A servo motor is bolted to its machine by this front piece, which also carries the front bearing. Sizes run from the mounting face, z to the rear.

- Machine side: pilot 130 j6, 3.5 mm high; four M12 screws on a 215 mm circle; alternatively four M10 screws on a 165 mm circle, 12 mm of thread.
- Housing: face at z = 17, bore 166 mm, sealed by an O-ring of 2.5 mm cord within 7 mm. Four M8 x 25 screws at ±58.5, ±77.3, heads below the mounting face; a 3 mm pin 89 below the axis stands out 3 mm.
- Bearing 72 x 17 mm at z = 12.5, free to slide, with a wave washer 71.5 x 61, 3 mm high, in front.
- Shaft seal 52 x 7 mm at z = 1 to 8, changed from the front; shaft 35 mm.
- The winding starts at z = 29, outside 116 mm diameter.
- Bearing load 1,900 N radial. Coolant and gear oil outside. 3,000 a year.

A thick plate, a deep hub and threads in one piece suit gravity die casting in A356. The die parts at the front face, and all but the well round the hub is machined.

The plate is 192 mm square and 17 mm thick, with its corners cut by 19 mm; that leaves about 8 mm outside the M12 holes. The hub is 90 mm across, 9 mm of wall round the bearing, and ends at z = 32, inside the winding. A well between hub and spigot saves metal.

Seal and bearing seats are bored from opposite sides, with a 1.5 mm web between their floors. The wave washer pushes further out, on solid metal.

Counterbores 11 mm deep sink the M8 heads with their lock washers, 10 mm together. The M10 holes are drilled 14.5 mm deep, which leaves about 1 mm under the drill's point and keeps them blind. The spigot is 165.92 mm with a groove 2 mm deep, so the O-ring is squeezed by about 18 %.

The model, in FreeCAD:

```python
"""Flange."""

import math
import FreeCAD as App
import Part
from FreeCAD import Vector

TAP_DRILL = {2.5: 2.05, 3: 2.5, 4: 3.3, 5: 4.2, 6: 5, 8: 6.8, 10: 8.5, 12: 10.2}
CLEAR = {2.5: 2.9, 3: 3.4, 4: 4.5, 5: 5.5, 8: 9}  # clearance holes
DRILL_POINT = 140
LEAD = 0.5  # lead-in chamfer of bores and spigots
PLAY = 0.08  # a spigot is this much under its bore, H7/f7
PIN_D, PIN_L, PIN_IN = 3, 10, 7  # roll pin that clocks the flange to the housing: diameter, length, depth in the housing
PIN_XY = (0, -89)
FLANGE_W, FLANGE_T, FLANGE_CORNER = 192, 17, 19
MOUNT_PCD, MOUNT_D = 215, 14  # the hole circle of IEC 60072 FF215, for M12
FACE_PCD, FACE_THREAD, FACE_DRILL = 165, 12, 14.5  # IEC 60072 tapped face, four M10; the drill stops short of the spigot's root
PILOT_D, PILOT_H = 130, 3.5  # IEC 60072 pilot 130 j6
FLANGE_HUB_D, FLANGE_HUB_AT, FLANGE_FLOOR_AT = 90, 32, 14
FLANGE_WEB_D, FLANGE_SPIGOT_WALL = 45, 6
FLANGE_STOCK = 1.5
COUNTERBORE_D, COUNTERBORE_H = 14, 11
FRONT_BORE = 166
SPIGOT_L = 7
MAIN_X = 58.5
MAIN_Y = 77.3
MAIN_XY = [(i * MAIN_X, j * MAIN_Y) for j in (1, -1) for i in (1, -1)]
BIG_GROOVE_W = 3.4
BIG_GROOVE_H = 2
FRONT_BEARING = (35, 72, 17)
SEAL = (35, 52, 7)
FRONT_BEARING_AT = 12.5
SEAL_FLOOR = 8  # the lip faces outward, against coolant and gear oil
WAVE_HIGH = 3


def tan(degrees):
    return math.tan(math.radians(degrees))


def polar(radius, degrees):
    return radius * math.cos(math.radians(degrees)), radius * math.sin(math.radians(degrees))


def bolt_circle(pcd, count, start=0):
    return [polar(pcd / 2, start + 360 * k / count) for k in range(count)]


def turn(corners, degrees):
    """Corners (x, y) or (x, y, radius), turned about the origin."""
    c, s = polar(1, degrees)
    return [(x * c - y * s, x * s + y * c, *r) for x, y, *r in corners]


def outline(corners):
    """A face through corners (u, v), rounded where a corner has a radius as its third number."""
    points = [Vector(c[0], c[1], 0) for c in corners]
    starts, ends, arcs = [], [], []
    for i, corner in enumerate(corners):
        p = points[i]
        start = end = p
        if len(corner) > 2:
            radius = corner[2]
            back = (points[i - 1] - p).normalize()
            ahead = (points[(i + 1) % len(points)] - p).normalize()
            half = back.getAngle(ahead) / 2
            start = p + back * (radius / math.tan(half))
            end = p + ahead * (radius / math.tan(half))
            middle = p + (back + ahead).normalize() * (radius / math.sin(half) - radius)
            arcs.append(Part.Arc(start, middle, end).toShape())
        else:
            arcs.append(None)
        starts.append(start)
        ends.append(end)
    edges = []
    for i, arc in enumerate(arcs):
        if arc:
            edges.append(arc)
        edges.append(Part.LineSegment(ends[i], starts[(i + 1) % len(starts)]).toShape())
    return Part.Face(Part.Wire(edges))


def revolved(corners):
    """The same in (radius, z), revolved about the z axis."""
    face = outline(corners)
    face.rotate(Vector(0, 0, 0), Vector(1, 0, 0), 90)
    return face.revolve(Vector(0, 0, 0), Vector(0, 0, 1), 360)


def inside(contour):
    """The solid between a contour and the z axis."""
    return revolved(contour + [(0, contour[-1][1]), (0, contour[0][1])])


def drilled(d, depth, point=DRILL_POINT):
    """A blind hole down from z = 0, with the drill's point."""
    return revolved([(0, 0), (d / 2, 0), (d / 2, -depth), (0, -depth - d / 2 / tan(point / 2))])


def tapped(thread, depth, drill):
    """A blind tapped hole down from z = 0."""
    return drilled(TAP_DRILL[thread], drill).fuse(Part.makeCylinder(thread / 2, depth, Vector(0, 0, -depth)))


def on_face(hole, z, points, front=False):
    """Copies of a hole in a face; front is for a face that looks toward the drive end."""
    rotation = App.Rotation(Vector(0, 1, 0), 180 if front else 0)
    return [hole.transformed(App.Placement(Vector(x, y, z), rotation).toMatrix()) for x, y in points]


def flange_outline():
    far, near = FLANGE_W / 2, FLANGE_W / 2 - FLANGE_CORNER
    return [corner for k in range(4) for corner in turn([(far, -near, 1.5), (far, near, 1.5)], 90 * k)]


FLANGE_SPIGOT_R, FLANGE_SPIGOT_END = (FRONT_BORE - PLAY) / 2, FLANGE_T + SPIGOT_L
WAVE_AT = FRONT_BEARING_AT - WAVE_HIGH
FLANGE_GROOVE_AT = FLANGE_T + (SPIGOT_L - BIG_GROOVE_W) / 2
# pilot and spigot meet at half the plate's thickness
FLANGE_PILOT = [(PILOT_D / 2 - LEAD, -PILOT_H), (PILOT_D / 2, LEAD - PILOT_H), (PILOT_D / 2, FLANGE_T / 2)]
FLANGE_SPIGOT = [(FLANGE_SPIGOT_R, FLANGE_T / 2),
                 (FLANGE_SPIGOT_R, FLANGE_GROOVE_AT), (FLANGE_SPIGOT_R - BIG_GROOVE_H, FLANGE_GROOVE_AT),
                 (FLANGE_SPIGOT_R - BIG_GROOVE_H, FLANGE_GROOVE_AT + BIG_GROOVE_W), (FLANGE_SPIGOT_R, FLANGE_GROOVE_AT + BIG_GROOVE_W),
                 (FLANGE_SPIGOT_R, FLANGE_SPIGOT_END - LEAD), (FLANGE_SPIGOT_R - LEAD, FLANGE_SPIGOT_END)]
FLANGE_SEAL_SEAT = [(SEAL[1] / 2 + LEAD, -PILOT_H), (SEAL[1] / 2, 1 - PILOT_H), (SEAL[1] / 2, SEAL_FLOOR), (FLANGE_WEB_D / 2, SEAL_FLOOR)]
FLANGE_BEARING_SEAT = [(FLANGE_WEB_D / 2, WAVE_AT), (FRONT_BEARING[1] / 2, WAVE_AT),
                       (FRONT_BEARING[1] / 2, FLANGE_HUB_AT - LEAD), (FRONT_BEARING[1] / 2 + LEAD, FLANGE_HUB_AT)]


def flange_well():
    """Only the well round the hub stays as cast."""
    s, hub, ring = FLANGE_STOCK, FLANGE_HUB_D / 2, FRONT_BORE / 2 - FLANGE_SPIGOT_WALL
    return revolved([(hub, FLANGE_HUB_AT + s), (hub + 1, FLANGE_FLOOR_AT, 3), (ring - 1, FLANGE_FLOOR_AT, 3), (ring + 0.5, FLANGE_HUB_AT + s)])


plate = outline(flange_outline()).extrude(Vector(0, 0, FLANGE_T))
rims = [e for e in plate.Edges if abs(e.CenterOfMass.z - FLANGE_T / 2) > 1]
plate = plate.makeChamfer(LEAD, rims)

hub_blank = [(FLANGE_HUB_D / 2 + 10, FLANGE_SPIGOT_END), (FLANGE_HUB_D / 2 + 10, FLANGE_HUB_AT)]
flange = plate.fuse(inside(FLANGE_PILOT + FLANGE_SPIGOT + hub_blank)).removeSplitter()
flange = flange.cut(flange_well())
flange = flange.cut(inside(FLANGE_SEAL_SEAT + FLANGE_BEARING_SEAT))

mount_hole = inside([(MOUNT_D / 2 + LEAD, 0), (MOUNT_D / 2, -LEAD), (MOUNT_D / 2, -FLANGE_T - 1)])
main_hole = inside([(COUNTERBORE_D / 2, 0), (COUNTERBORE_D / 2, -COUNTERBORE_H), (CLEAR[8] / 2, -COUNTERBORE_H), (CLEAR[8] / 2, -FLANGE_T - 1)])
holes = on_face(mount_hole, FLANGE_T, bolt_circle(MOUNT_PCD, 4, 45))
holes += on_face(main_hole, 0, MAIN_XY, front=True)
holes += on_face(tapped(10, FACE_THREAD, FACE_DRILL), 0, bolt_circle(FACE_PCD, 4, 45), front=True)
holes += on_face(drilled(PIN_D, PIN_L - PIN_IN + 0.5), FLANGE_T, [PIN_XY])
for hole in holes:
    flange = flange.cut(hole)

result = flange
Part.show(result)
```
